An aileron on a small unmanned aeroplane is a thin plastic top skin on a flat plastic sole, 763 mm long. Alone, both would twist. This part joins them along the front. Sizes in mm; y is measured back from the hinge line, z up from the underside.

- Sole: inside face at z = 0.8.
- Top skin, 0.8 thick: curls round the hinge (z = 1.3) with an outside radius of 16.8 at the inner end and 13.1 at the outer, then runs straight to the trailing edge, 62 and 50 behind the hinge.
- The flexible hinge bead takes y = 0 to 4.5.
- The control horn's root begins at y = 9.1 and needs something to bear on.
- Hinge moment up to 0.54 N m, put in at the horn.
- 120 a year.

Skin and sole meet only at the trailing edge. A web near the front closes them into a tube, and a closed tube resists twist far better than an open one. The web belongs as far forward as the hinge bead allows, because that encloses the most area.

Between the bead and the horn there are 4.6 mm. A strip of 3 mm plywood from y = 6 to 9 fits with room for glue, and the horn's root bears on its rear face. Plywood bonds well with epoxy and gives both skins a 3 mm land.

The top skin falls toward the tip, so the strip tapers from about 14.4 mm high at the inner end to 10.7 mm at the outer. I take the height at its rear edge, where the skin is lower, so a square-cut strip goes in without bevelling. That leaves a wedge under the top skin, 0.1 mm at the strip's rear edge and 0.9 mm at its front; epoxy thickened with filler must close it, or the top skin loses most of its land. The laser cuts the taper straight from sheet. Holes would save only a few grams and weaken the tube, so there are none.

The model, in CadQuery:

```python
"""Aileron spar.

The solid's x runs along the span from the aircraft's middle, y up from the aileron's underside,
and z through the strip's thickness from its mid-plane, which lies 7.5 behind the hinge line.
In the constants and section functions y runs forward: from the hinge line in SURFACE_SPAR_Y, on_lip
and surface_top, and from the wing's own zero, 40 ahead of the hinge, in the rest.
"""

import math
import cadquery as cq

BOND = 0.1  # epoxy line
PLY_3 = 3
SKIN = 0.8
HALF_SPAN, JOINT_X, TIP_CAP_X = 1650, 356, 1636
ROOT_LE, ROOT_TE, TIP_LE, TIP_TE = 195, -110, 75, -90
NOSE_RISE = 0.04
CAMBER = 0.275
EDGE = 2 * SKIN + BOND  # trailing edge
HINGE_Y = -40
HINGE_T = 1
HINGE_Z = SKIN + HINGE_T / 2
SURFACE_SPAR_Y = -7.5
END_GAP = 1.5
AILERON_X = 870
INSIDE = SKIN + BOND
AILERON_ENDS = (AILERON_X + END_GAP, TIP_CAP_X - END_GAP)


def steps(a, b, n=12):
    return [a + (b - a) * k / n for k in range(n + 1)]


def chord_y(x, fraction):
    """y at that fraction of the outer panel's chord."""
    out = (x - JOINT_X) / (HALF_SPAN - JOINT_X)
    front, back = ROOT_LE + (TIP_LE - ROOT_LE) * out, ROOT_TE + (TIP_TE - ROOT_TE) * out
    return front + (back - front) * fraction


def wing_top(x):
    chord = chord_y(x, 0) - chord_y(x, 1)
    return lambda s: (chord_y(x, s * s), chord * (1 - s * s) * (NOSE_RISE + CAMBER * s) + EDGE * s * s)


def aileron_size(x):
    """Chord behind the hinge, and outside radius of the top skin's curled front about the hinge."""
    hinge = (HINGE_Y, HINGE_Z)
    top = wing_top(x)
    return HINGE_Y - chord_y(x, 1), min(math.dist(top(s), hinge) for s in steps(0.75, 0.95, 200))


def on_lip(radius, angle):
    """A point round the hinge, angle degrees forward of upright."""
    a = math.radians(angle)
    return radius * math.sin(a), HINGE_Z + radius * math.cos(a)


def surface_slope(chord, radius):
    """Degrees by which the top falls from its curled front to the trailing edge."""
    rise = EDGE - HINGE_Z
    return math.degrees(math.asin(radius / math.hypot(chord, rise)) - math.atan2(rise, chord))


def surface_top(size, y, depth):
    slope = surface_slope(*size)
    touch_y, touch_z = on_lip(size[1] - depth, -slope)
    return touch_z + (y - touch_y) * math.tan(math.radians(slope))


def make_aileron_spar():
    x0, x1 = AILERON_ENDS
    top0, top1 = (surface_top(aileron_size(x), SURFACE_SPAR_Y - PLY_3 / 2, INSIDE) for x in AILERON_ENDS)
    return (
        cq.Workplane("XY")
        .polyline([(x0, INSIDE), (x1, INSIDE), (x1, top1), (x0, top0)])
        .close()
        .extrude(PLY_3 / 2, both=True)
    )


result = make_aileron_spar()
```
